- Carries a wet cloth under the tail of a robot vacuum; removed by hand.
- Datum: robot's centre and the water box's underside; x forward, depths downward. The floor is 9 mm down.
- Box: two sockets, 8.9 mm across and 2 mm deep, at (−76, ±46), each with a 6 × 3 mm magnet above it.
- The box's foot is 154 mm in radius at the tail, and steps out to 158 mm at 8 mm above the underside. Beside the box, the robot's underside is level with the box's out to 118 mm from the centre, and rises from there to 10 mm above it at 155 mm.
- Water drips at (−86.2, ±62.4) and (−110.7, ±23.2), from a plate 2.6 mm thick on the underside. It lies 71 to 89 mm from (−30, 0), with an arm on the robot's left at x −101 to −66, y −82 to −72.
- Two separate spring clips, 20 mm wide, are welded on at the rim, 158° either side of straight ahead.
- Cloth: 4 mm thick, to be pressed on the floor; held by four hook tapes, 16 × 44 × 0.8 mm.
- Tail roller: 7.4 mm across, 4 mm wide, on a 1.5 × 10 mm axle at x −151, depth 5 mm.
- Keep within 160 mm radius, and behind the roller guard (x −56, y ±76) and the wheels (x −43).
- Load up to 15 N; always wet; 100,000 a year.

The cloth sets the height. With the holder's lower face 6 mm below the box, 3 mm remain to the floor, so a 4 mm cloth is squeezed by 1 mm and wipes under pressure.

ABS stands the water, and the clips can be welded to it. The plate is 2.5 mm thick and 272 mm wide. Its front edge is set back in the middle to pass the roller guard. Two curved ribs stand on the box's underside and carry the cloth's pressure straight into it. A rib round the edge and a skirt along the tail stiffen the plate.

Two 8.6 mm pegs locate the holder in the sockets. Each has a magnet of its own, which helps to pull it home.

Under each drip a short collar with a 5 mm hole leads water through to the cloth. Four beds, 0.8 mm deep, sink the tapes flush. The tail roller's axle drops into a 1.5 mm slot from below, and is glued there at both ends, since the slot is open toward the floor.

The model, in build123d:

```python
"""Mop holder, drawn with the robot on its back: x is forward, +y the robot's right, and z grows toward the floor. The box's underside is at z = 69, the floor at z = 78."""

from math import acos, atan2, cos, degrees, hypot, radians, sin
from build123d import *

def polar(r, angle, at=(0, 0)):
    return at[0] + r * cos(radians(angle)), at[1] + r * sin(radians(angle))


def heading(a, b):
    return degrees(atan2(b[1] - a[1], b[0] - a[0]))


def both(*points):
    """Points on the robot's right, and their twins on its left."""
    return [(x, side * y) for x, y in points for side in SIDES]


SIDES = (1, -1)  # right, left
DRAFT = 0.6
BELLY_Z = 69
GATE_ROOM = 0.5
BOX_STEP_Z = 61
DRIP_CENTRE = (-30, 0)
DRIP_R = 80
DRIP_FORK = 32
DRIP_PITCH = 4
DRIP_PLATE_T = 2.6
HOLDER_Z, HOLDER_T, HOLDER_PEGS, CLIP_ANGLE, CLIP_W, SKIRT_ANGLE, SKIRT_END_X = 75, 2.5, both((-76, 46)), 158, 20, 121, -88
PEG_D = 8.6
PEG_Z = 67
MAGNET_D = 6
MAGNET_T = 3
MOP_X = -47
MOP_Y = 136
MOP_R = 157.6
MOP_NOTCH = (-60.5, 73, 83)
TAIL_ROLLER, TAIL_ROLLER_D, TAIL_ROLLER_W = (-151, 74), 7.4, 4
TAPES, TAPE_L, TAPE_W, TAPE_T = both((-75, 108)) + [(-128, 0), (-80, 0)], 44, 16, 0.8
SIDE = Plane.XZ  # x and z as they are; extrudes toward -y


def upward(wire):
    face = Face(wire)
    return face if face.normal_at().Z > 0 else -face


def outline(*corners):
    """A polygon through (x, y) or (x, y, corner radius)."""
    face = upward(Wire.make_polygon([c[:2] for c in corners]))
    for x, y, r in (c for c in corners if len(c) == 3 and c[2]):
        face = face.fillet_2d(r, [face.vertices().sort_by_distance((x, y, 0))[0]])
    return face


def oblong(x0, x1, y0, y1, r=0, grow=0):
    x0, x1, y0, y1 = min(x0, x1) - grow, max(x0, x1) + grow, min(y0, y1) - grow, max(y0, y1) + grow
    return outline((x0, y0, r), (x1, y0, r), (x1, y1, r), (x0, y1, r))


def around(at, length, width, r=0):
    return oblong(at[0] - length / 2, at[0] + length / 2, at[1] - width / 2, at[1] + width / 2, r)


def disc(d, at=(0, 0)):
    return Pos(*at) * Face(Wire.make_circle(d / 2))


def discs(d, places):
    return [disc(d, at) for at in places]


def path(*steps):
    """A closed outline: a point is reached by a line, a pair (through, to) by an arc."""
    edges, here = [], steps[0]
    for step in (*steps[1:], steps[0]):
        arc = isinstance(step[0], tuple)
        to = step[1] if arc else step
        if hypot(to[0] - here[0], to[1] - here[1]) > 1e-6:
            edges.append(Edge.make_three_point_arc(here, step[0], to) if arc else Edge.make_line(here, to))
        here = to
    return upward(Wire(edges))


def belt(*circles, grow=0):
    """The outline that a belt makes counter-clockwise round circles (x, y, r); a negative r is a hollow."""
    circles = [(x, y, r + grow) for x, y, r in circles]
    normals = [heading(a, b) - degrees(acos((a[2] - b[2]) / hypot(b[0] - a[0], b[1] - a[1]))) for a, b in zip(circles, circles[1:] + circles[:1])]
    steps = []
    for k, (x, y, r) in enumerate(circles):
        turn = (normals[k] - normals[k - 1]) % 360 - 360 * (r < 0)
        steps += [polar(r, normals[k - 1], (x, y)), (polar(r, normals[k - 1] + turn / 2, (x, y)), polar(r, normals[k], (x, y)))]
    return path(*steps)


def slot(a, b, width):
    return belt((*a, width / 2), (*b, width / 2))


def sector(r0, r1, a0, a1, at=(0, 0)):
    mid = (a0 + a1) / 2
    return path(polar(r0, a0, at), polar(r1, a0, at), (polar(r1, mid, at), polar(r1, a1, at)), polar(r0, a1, at), (polar(r0, mid, at), polar(r0, a0, at)))


def turned_by(angle, shape):
    return Rot(0, 0, angle) * shape


def rounded(solid, z, radius):
    """With its edges at the height z rounded."""
    return solid.fillet(radius, solid.edges().filter_by_position(Axis.Z, z - 0.01, z + 0.01))


def prisms(sketches, z0, z1, draft=0, on=Plane.XY, radius=0):
    """Extrusions from z0 to z1 that narrow by the draft on their way, and end in a rounded edge if there is a radius."""
    out = []
    for face in (f for s in (sketches if isinstance(sketches, list) else [sketches]) for f in s.faces()):
        solid = Solid.extrude(Pos(0, 0, z0) * face, (0, 0, z1 - z0))
        if draft:
            sides = [f for f in solid.faces() if abs(f.normal_at().Z) < 0.5]
            solid = solid.draft(sides, Plane((0, 0, z0), z_dir=(0, 0, 1 if z1 > z0 else -1)), draft)
        out.append(on.location * (rounded(solid, z1, radius) if radius else solid))
    return out


def lathed(profile, at=(0, 0), on=Plane.XY):
    """A profile of (radius, height), revolved."""
    return on.location * Pos(*at) * Solid.revolve(Plane.XZ.location * profile, 360, Axis.Z)


def clipped(solids, within):
    return solids if within is None else [s for solid in solids for s in (solid & within).solids()]


def pad(sketches, z0, z1, draft=DRAFT, on=Plane.XY, within=None, radius=0):
    """Drawn at its root z0."""
    add(clipped(prisms(sketches, z0, z1, draft, on, radius), within))


def rib(sketches, tip, root, on=Plane.XY, within=None):
    """Drawn at its tip; it thickens toward its root."""
    pad(sketches, tip, root, -DRAFT, on, within)


def pocket(sketches, z0, z1, draft=DRAFT, on=Plane.XY, within=None, radius=0):
    """Drawn at its mouth z0."""
    add(clipped(prisms(sketches, z0, z1, draft, on, radius), within), mode=Mode.SUBTRACT)


def holes(d, places, z0, z1, on=Plane.XY, lead=0):
    """Plain holes from z0, with a lead-in chamfer there."""
    way = 1 if z1 > z0 else -1
    mouth = [(d / 2 + lead, z0), (d / 2, z0 + way * lead)] if lead else [(d / 2, z0)]
    add([lathed(outline((0, z0), *mouth, (d / 2, z1), (0, z1)), at, on) for at in places], mode=Mode.SUBTRACT)


DRIP_FORKS = [180 + way * DRIP_FORK for way in SIDES]
DRIPS = [polar(DRIP_R + DRIP_PITCH, a + way * DRIP_FORK / 2, DRIP_CENTRE) for a in DRIP_FORKS for way in SIDES]


def mop_outline(grow):
    x, y0, y1 = MOP_NOTCH
    half = [(x + grow, y0 - grow / 2, 4), (MOP_X + grow, y1 - grow / 2, 5), (MOP_X + grow, MOP_Y + grow, 7), (-170, MOP_Y + grow)]
    return (outline(*half, *((p[0], -p[1], *p[2:]) for p in half[::-1])) & disc(2 * (MOP_R + grow))).face()


SKIRT_T = 1.8

under = HOLDER_Z - HOLDER_T
tx, tz = TAIL_ROLLER
with BuildPart() as holder:
    pad(mop_outline(0), under, HOLDER_Z, 0)
    rib(mop_outline(-0.1) - mop_outline(-1.6), BELLY_Z + 0.3, under + 1)
    slant = outline((-170, BOX_STEP_Z + 1), (SKIRT_END_X, BOX_STEP_Z + 1), (SKIRT_END_X + 6, BELLY_Z + 0.3), (SKIRT_END_X + 9, BELLY_Z + 0.3), (SKIRT_END_X + 9, HOLDER_Z), (-170, HOLDER_Z))
    rib(sector(MOP_R - SKIRT_T, MOP_R - 0.15, SKIRT_ANGLE, 360 - SKIRT_ANGLE), BOX_STEP_Z + 1, under + 1, within=prisms(slant, -170, 170, on=SIDE)[0])
    pocket([turned_by(side * CLIP_ANGLE, oblong(150, 170, -CLIP_W / 2 - 0.3, CLIP_W / 2 + 0.3)) for side in SIDES], under, 55, -DRAFT)

    # Pegs that locate it and carry a magnet each, ribs that stand on the box, collars that take the drips, beds for the tapes
    rib(discs(PEG_D, HOLDER_PEGS), PEG_Z + 0.05, under + 1)
    holes(MAGNET_D + 0.06, HOLDER_PEGS, PEG_Z, PEG_Z + 0.05 + MAGNET_T)
    pocket(discs(5, HOLDER_PEGS), HOLDER_Z, PEG_Z + MAGNET_T + 1.6)
    rib([sector(96, 97.3, 135, 225, DRIP_CENTRE), sector(62, 63.3, 150, 210, DRIP_CENTRE)], BELLY_Z, under + 1)
    rib(discs(8, DRIPS), BELLY_Z + DRIP_PLATE_T + 0.1, under + 1)
    holes(5, DRIPS, BELLY_Z, HOLDER_Z)
    pocket([around(at, TAPE_W + 0.6, TAPE_L + 0.6, 2) for at in TAPES], HOLDER_Z, HOLDER_Z - TAPE_T, 0)

    # Seat of the tail roller
    rib(around((tx, 0), 5, 14), tz - 2.6, under + 1)
    pocket(around((tx, 0), TAIL_ROLLER_D + 1.4, TAIL_ROLLER_W + 2 * GATE_ROOM), HOLDER_Z, 70.5, 0)
    pocket(slot((tx, tz), (tx, 80), 1.5), -5.1, 5.1, 0, SIDE)

result = holder.part
```
